The drone's flight board holds its motion sensors, and the rotors shake it 72 times a second in hover. No more than a quarter of that shake may reach the board.

Four hollow silicone balls stand on the deck at 31 mm from the centre, at 0, 90, 180 and 270°. Each gives 0.6 N/mm, and its upper neck snaps into a 6 mm hole in a 2 mm sheet. The board is 56 mm square, with 3.2 mm holes on a 45 mm square, sides in line with those axes. It sits on loose 4 mm spacers, held by M3 x 8 screws from above. Board, spacers and screws weigh 24 g.

What we need is the piece between balls and board. Keep it inside a 92 mm circle, since a radio stands next to it. The place is dry. Forty a year.

Weight is the point of this part. The four balls together give 2.4 N/mm. To pass a quarter or less at 72 Hz, the board must swing at about 32 Hz or slower, which takes some 60 g in all.

So I cut a ring from 2 mm stainless steel 304: 76 mm outside, 46 mm inside, about 43 g. With the board's 24 g that makes 67 g and 30 Hz, and a fifth of the shake gets through. The same ring in aluminium would weigh 15 g, swing at 40 Hz and pass more than two fifths.

The balls snap into four 6 mm holes at 31 mm radius. Between them lie four M3 threads on the 45 mm square, drilled and tapped in a jig after the laser. Threads in the ring spare nuts that nobody could hold underneath. Tumbling takes the edges off the holes, which would otherwise cut the silicone.

CAD program (CadQuery, mm):

```python
"""Board carrier."""

import cadquery as cq

THICK_T = 2
M3 = 3
FLIGHT_HOLES = 45
CARRIER = (76, 46)
DAMPER_R = 31
DAMPER_NECK = 6

carrier = (
    cq.Workplane("XY")
    .circle(CARRIER[0] / 2)
    .circle(CARRIER[1] / 2)
    .extrude(THICK_T)
)

damper_holes = (
    cq.Workplane("XY")
    .polarArray(DAMPER_R, 0, 360, 4)
    .circle(DAMPER_NECK / 2)
    .extrude(THICK_T)
)

flight_holes = (
    cq.Workplane("XY")
    .rarray(FLIGHT_HOLES, FLIGHT_HOLES, 2, 2)
    .circle(M3 / 2)
    .extrude(THICK_T)
)

result = carrier.cut(damper_holes).cut(flight_holes)
```
